- Levels and anchors a palletizing robot on rough concrete or on a pedestal; stays there when the robot is exchanged.
- Datum: the middle of its top.
- The robot has four feet on the x and y axes. Each sole lies between 287 and 371 mm out and is up to 302 wide. Together they need a plane within 0.1 mm.
- Foot bolts M24 at (±335, ±110) and (±110, ±335); they reach 29 mm below the soles.
- Two locating pins, 20 mm, at (0, ±345), each drawn down by an M8 screw.
- Ground: up to 950 mm square, drilled on site for M20 anchors.
- Loads: 14 kN weight, tilting moment up to 25 kN m in an emergency stop, turning moment 11.3 kN m. A crash into an end stop brings about 50 and 66 kN m for an instant.
- Hosed floors. 1,000 a year.

Rough ground and a 0.1 mm plane call for a stiff plate that is levelled first and grouted after. It is sawn from 32 mm S235, 840 mm square.

Only four seats are milled, 2 mm deep, where the feet stand. The rest keeps its rolled face, which saves most of the machining. The 30 mm left under the feet gives the M24 bolts their full 29 mm of thread.

Four M16 levelling screws stand near the corners, at ±320 mm. Eight 22 mm anchor holes lie beside the feet, at (±360, ±205) and (±205, ±360), where they stay in reach with the robot in place. If only the outer pairs resist tilting, 25 kN m over 720 mm puts 17 kN on each anchor; a crash doubles that for an instant, still within an M20's own strength. The hold in the concrete must be checked on site.

The pin holes are reamed 14 mm deep, with M8 threads below. These and the M24 threads go right through the plate, so they must be plugged before it is grouted, or the grout fills them. The plate is painted, with the working faces masked.

CAD program (FreeCAD, mm):

```python
"""Mounting plate. The origin is the middle of its underside, 32 mm below the brief's datum; Z points up."""

import FreeCAD as App
import Part
from FreeCAD import Vector

PLATE, PLATE_THICK, PLATE_STOCK = 840, 30, 2  # the mounting plate that tops a pedestal or a foundation; the stock is milled off under the feet


def corners(x, y, centre=(0, 0)):
    return tuple((centre[0] + i * x / 2, centre[1] + j * y / 2) for i, j in ((1, 1), (-1, 1), (-1, -1), (1, -1)))


def rounded_box(x, y, z0, z1, radius, centre=(0, 0)):
    box = Part.makeBox(x, y, z1 - z0, Vector(centre[0] - x / 2, centre[1] - y / 2, z0))
    return box.makeFillet(radius, [e for e in box.Edges if e.BoundBox.ZLength > (z1 - z0) / 2])


DRILL_POINT = 0.3  # of the diameter, at 118 degrees


def holes(points, d, z0, z1):
    return [Part.makeCylinder(d / 2, z1 - z0, Vector(x, y, z0)) for x, y in points]


FOOTPRINT = 754
FOOT_WIDTH = 236
FLOOR_BOLTS = corners(670, 220) + corners(220, 670)
FLOOR_PIN = 20
FLOOR_PIN_SEAT = 14
FLOOR_PINS = ((0, 345), (0, -345))
PLATE_TOP = PLATE_THICK + PLATE_STOCK
PLATE_ANCHORS = holes(corners(720, 410) + corners(410, 720), 22, -1, PLATE_TOP + 1)
PLATE_LEVELLING = holes(corners(640, 640), 16, -1, PLATE_TOP + 1)

# seats for the feet, open at the plate's edges
seat = rounded_box(168, FOOT_WIDTH + 124, PLATE_THICK, PLATE_TOP + 1, 32, (FOOTPRINT / 2 - 24, 0))
PLATE_SEATS = [seat.rotated(Vector(0, 0, 0), Vector(0, 0, 1), 90 * k) for k in range(4)]

# floor bolts, locating pins with their drill points, and pin screws
pin_floor = PLATE_THICK - FLOOR_PIN_SEAT
tip = DRILL_POINT * FLOOR_PIN
PLATE_HOLES = holes(FLOOR_BOLTS, 24, -1, PLATE_TOP + 1)
PLATE_HOLES += holes(FLOOR_PINS, FLOOR_PIN, pin_floor, PLATE_TOP + 1)
PLATE_HOLES += [Part.makeCone(0, FLOOR_PIN / 2, tip, Vector(x, y, pin_floor - tip)) for x, y in FLOOR_PINS]
PLATE_HOLES += holes(FLOOR_PINS, 8, -1, pin_floor)

plate = Part.makeBox(PLATE, PLATE, PLATE_TOP, Vector(-PLATE / 2, -PLATE / 2, 0))
for cutter in PLATE_ANCHORS + PLATE_LEVELLING + PLATE_SEATS + PLATE_HOLES:
    plate = plate.cut(cutter)

result = plate.removeSplitter()
Part.show(result)
```
